This part closes the belly of a 48 g indoor quadcopter, carries its cell and is what it lands on. Datum: craft centre, frame underside at z = 0, nose toward -y.
- Cell 17 x 7.1 x 60 mm, 13 g, slid in by hand from the tail; a foam pad 12 x 13 x 2 mm above it, squeezed about a third, holds it.
- Four posts, 18.03 mm out on the x and y axes, end at z = -3.65. They take 1.2 x 6 mm thread-forming screws from below. Rubber grommets, 4.4 mm across, round the posts need a seat at that height.
- Circuit board underside at z = -3; elsewhere leave 1.5 mm free below it.
- Ducts of 21.25 mm radius at (±29, ±23.75), to be continued downward.
- Each duct wall has a notch facing the centre, 4 mm wide in front, 3 mm at the rear, ceiling at z = 6.4. Fill it, but leave 1 mm on top for motor leads.
- Must not fit back to front.
- Landings at 3 m/s.
- 20,000 a year.

A landing brings ½ x 0.048 x 3² = 0.22 J, so I want a tough plastic: PA6, injection moulded, with a 0.9 mm floor.

Two hoops carry the cell and serve as feet. They leave 0.6 mm across and 0.5 mm in height, and their mouths flare toward the tail. Blades of the mould reach through the floor to form them, so no slides are needed; that leaves an opening above each hoop. Gussets stiffen the leg roots. The pad sits between the hoops in a pocket 0.8 mm deep, which leaves it squeezed by 0.7 mm.

Curved walls continue the ducts and stop 0.2 mm under the frame, so a hard landing seats them there and spares the posts. Their tabs end at z = 5.4, clear of the leads. The front tabs are at least 3.6 mm wide and can't enter the rear notches. Four cups sink the screw heads and seat posts and grommets. Whether the hoops survive repeated landings has to be tested.

CAD program (CadQuery, mm):

```python
"""Battery tray."""

import math
import cadquery as cq

STAND = 14.9
MOTOR_X, MOTOR_Y = 29, 23.75  # 75 mm diagonal
DRAFT = 1
BORE_R = 21.25
NOTCH_W = {"front": 4, "rear": 3}
NOTCH_TOP = 6.4
BOARD_Z = -3
BOARD_TURN = 45
BOARD_PITCH = 25.5
GROMMET_FLANGE = 0.8
GROMMET_SQUEEZE = 0.15
FLOOR_Z, TRAY_WALL = -6.4, 0.9
TRAY_HALF_X, TRAY_HALF_Y = 20.6, 21.5
TRAY_WINDOW_X = (10.4, 17.8)
TAB_PLAY = 0.2  # the tabs locate the tray in the notches; its walls have the same play under the rings
TAB_GAP = 1  # over each tab the motor leads stay unpinched, also when a landing seats the walls on the rings
HOOP_Y, HOOP_W, HOOP_LEG, HOOP_SHUT = (-12.4, 6.5), 2.4, 1.1, 3
HOOP_CORNER, HOOP_GUSSET = 0.9, (0.7, 2.2)  # the gusset's thickness and radius
HOOP_PLAY, HOOP_LEAD_IN, HOOP_RAMP = (0.6, 0.5), 0.8, 22  # room for the cell across and in height; the mouths flare toward the tail, where it goes in
CELL_PAD, CELL_PAD_ROUND, CELL_PAD_SINK = (12, 13, 2), 3, 0.8  # foam in a pocket of the floor, squeezed by 35 %, presses the cell on the hoops
CUP_D, CUP_BORE, CUP_FLOOR, CUP_CLEAR = 4.8, 3.2, 0.7, 1.4  # screw cups
CELL = (17, 60, 7.1)
CELL_ROUND = 1.5


def cos(degrees):
    return math.cos(math.radians(degrees))


def tan(degrees):
    return math.tan(math.radians(degrees))


MOTORS = [(-MOTOR_X, MOTOR_Y), (-MOTOR_X, -MOTOR_Y), (MOTOR_X, -MOTOR_Y), (MOTOR_X, MOTOR_Y)]
ARMS = [cq.Location((x, y, 0), (0, 0, 1), math.degrees(math.atan2(-y, -x))) for x, y in MOTORS]  # x runs along the inner arm
ENDS = ["rear" if y > 0 else "front" for _, y in MOTORS]
POST_R = round(BOARD_PITCH * cos(BOARD_TURN), 2)
POSTS = [(POST_R, 0), (0, POST_R), (-POST_R, 0), (0, -POST_R)]
GROMMET_Z = BOARD_Z - GROMMET_FLANGE + GROMMET_SQUEEZE
TAB_TOP = NOTCH_TOP - TAB_GAP
CELL_Z = FLOOR_Z - HOOP_PLAY[1] - CELL[2] / 2
CELL_PAD_Y = sum(HOOP_Y) / 2


def drafted_block(bottom, top, z0, z1, at=(0, 0)):
    """A block from a rectangle at z0 to another at z1."""
    return (
        cq.Workplane("XY", origin=(at[0], at[1], z0))
        .rect(*bottom)
        .workplane(offset=z1 - z0)
        .rect(*top)
        .loft(ruled=True)
    )


def hoop_slice(y, wide, top):
    """A block with the slanting side faces of a hoop."""
    return drafted_block((wide, HOOP_W), (wide + 2 * (top + STAND) * tan(DRAFT), HOOP_W + 2 * (top + STAND) * tan(HOOP_SHUT)), -STAND, top, (0, y))


def hoop_blade(y):
    """The room inside a hoop, which flares toward the tail and runs up through the floor."""
    bottom, top = CELL_Z - CELL[2] / 2, FLOOR_Z + TRAY_WALL + 1
    land = HOOP_W / 2 - HOOP_LEAD_IN
    mouths = []
    for along in (-HOOP_W, land, HOOP_W):
        flare = max(along - land, 0) * tan(HOOP_RAMP)
        x = (CELL[0] + HOOP_PLAY[0]) / 2 + flare
        x_top = x + (top + 1 - bottom + flare) * tan(DRAFT / 2)
        low, high = bottom - flare, top + 1
        mouth = (
            cq.Sketch()
            .polygon([(x, low), (x_top, high), (-x_top, high), (-x, low), (x, low)])
            .vertices("<Y")
            .fillet(CELL_ROUND - 0.3 + flare)
        )
        mouths.append(mouth.moved(cq.Location((0, 0, -y - along))))
    blade = cq.Workplane("XZ").placeSketch(*mouths).loft(ruled=True)
    return blade.intersect(hoop_slice(y, 2 * CELL[0], top))


def hoop(y):
    """A hoop with cut corners; a gusset at each leg's root points to the other hoop."""
    wide, way, (thick, radius) = CELL[0] + HOOP_PLAY[0] + 2 * HOOP_LEG, math.copysign(1, CELL_PAD_Y - y), HOOP_GUSSET
    body = hoop_slice(y, wide, FLOOR_Z).faces("<Z").edges("|Y").chamfer(HOOP_CORNER)
    root = y + way * HOOP_W / 2
    toe, heel = (root + way * (radius + 0.4), FLOOR_Z), (root + way * 0.2, FLOOR_Z - radius)
    for x in (wide / 2 - thick + 0.2, -wide / 2 - 0.2):
        gusset = (
            cq.Workplane("YZ", origin=(x, 0, 0))
            .moveTo(*toe)
            .radiusArc(heel, -way * 1.5 * radius)
            .lineTo(root, FLOOR_Z)
            .close()
            .extrude(thick)
        )
        body = body.union(gusset)
    return body


def pad_pocket(wall=0):
    """The pocket of the cell's pad or, with a wall, the floor that is raised over it."""
    lower, upper = [
        cq.Sketch()
        .rect(CELL_PAD[0] + 2 * more, CELL_PAD[1] + 2 * more)
        .vertices()
        .fillet(CELL_PAD_ROUND + more)
        for more in (wall + 0.2, wall + 0.1)
    ]
    return (
        cq.Workplane("XY", origin=(0, CELL_PAD_Y, FLOOR_Z))
        .placeSketch(lower, upper.moved(cq.Location((0, 0, CELL_PAD_SINK + wall))))
        .loft(ruled=True)
    )


def drafted_pin(x, y, diameter, height):
    """A cone on the floor's underside that narrows to the diameter at its top."""
    return cq.Solid.makeCone(diameter / 2 + height * tan(DRAFT), diameter / 2, height, cq.Vector(x, y, FLOOR_Z))


def tray_wall(end):
    """The part of the tray that continues a duct, with the tab that fills its notch."""
    taper = (TAB_TOP - FLOOR_Z) * tan(DRAFT / 2)
    ring = (
        cq.Workplane("XZ")
        .polyline([
            (BORE_R, FLOOR_Z),
            (BORE_R + TRAY_WALL + 0.05, FLOOR_Z),
            (BORE_R + TRAY_WALL + 0.05 - taper, TAB_TOP),
            (BORE_R + taper, TAB_TOP),
        ])
        .close()
        .revolve(360, (0, 0, 0), (0, 1, 0))
    )
    wide = NOTCH_W[end] - 2 * TAB_PLAY
    room = (
        cq.Workplane("XY", origin=(0, 0, FLOOR_Z - TAB_PLAY))
        .box(3 * BORE_R, 3 * BORE_R, -FLOOR_Z, centered=(True, True, False))
        .union(drafted_block((4, wide + 2 * NOTCH_TOP * tan(DRAFT)), (4, wide), -TAB_PLAY, TAB_TOP, (-BORE_R, 0)))
    )
    return ring.intersect(room)


def make_tray():
    window_x = sum(TRAY_WINDOW_X) / 2
    windows = (
        cq.Sketch()
        .push([(-window_x, 0), (window_x, 0)])
        .rect(TRAY_WINDOW_X[1] - TRAY_WINDOW_X[0], TRAY_HALF_Y * 1.5)
        .reset()
        .push(MOTORS)
        .circle(BORE_R + TRAY_WALL + 0.4, mode="s")
        .reset()
        .vertices()
        .fillet(0.8)
    )
    floor = cq.Workplane("XY", origin=(0, 0, FLOOR_Z))
    tray = (
        floor.rect(2 * TRAY_HALF_X, 2 * TRAY_HALF_Y)
        .extrude(TRAY_WALL)
        .cut(
            cq.Workplane("XY", origin=(0, 0, FLOOR_Z))
            .pushPoints(MOTORS)
            .circle(BORE_R + TRAY_WALL / 2)
            .extrude(TRAY_WALL)
        )
        .cut(cq.Workplane("XY", origin=(0, 0, FLOOR_Z)).placeSketch(windows).extrude(TRAY_WALL))
    )
    for arm, end in zip(ARMS, ENDS):
        wall = tray_wall(end).rotate((0, 0, 0), (0, 0, 1), 180)
        tray = tray.union(cq.Workplane(obj=wall.val().moved(arm)))
    lean = 2 * (TAB_TOP - FLOOR_Z) * tan(DRAFT)
    tray = tray.intersect(
        drafted_block((2 * TRAY_HALF_X, 2 * TRAY_HALF_Y), (2 * TRAY_HALF_X - lean, 2 * TRAY_HALF_Y - lean), FLOOR_Z, TAB_TOP + 0.1)
    )

    rise = GROMMET_Z - FLOOR_Z
    for x, y in POSTS:
        tray = tray.union(drafted_pin(x, y, CUP_D, rise))
        tray = tray.cut(drafted_pin(x, y, CUP_BORE, rise - CUP_FLOOR))
    tray = tray.cut(
        cq.Workplane("XY", origin=(0, 0, FLOOR_Z))
        .pushPoints(POSTS)
        .circle(CUP_CLEAR / 2)
        .extrude(-2 * FLOOR_Z)
    )

    tray = tray.union(pad_pocket(TRAY_WALL)).cut(pad_pocket())
    for y in HOOP_Y:
        tray = tray.union(hoop(y)).cut(hoop_blade(y))
    return tray


result = make_tray()
```
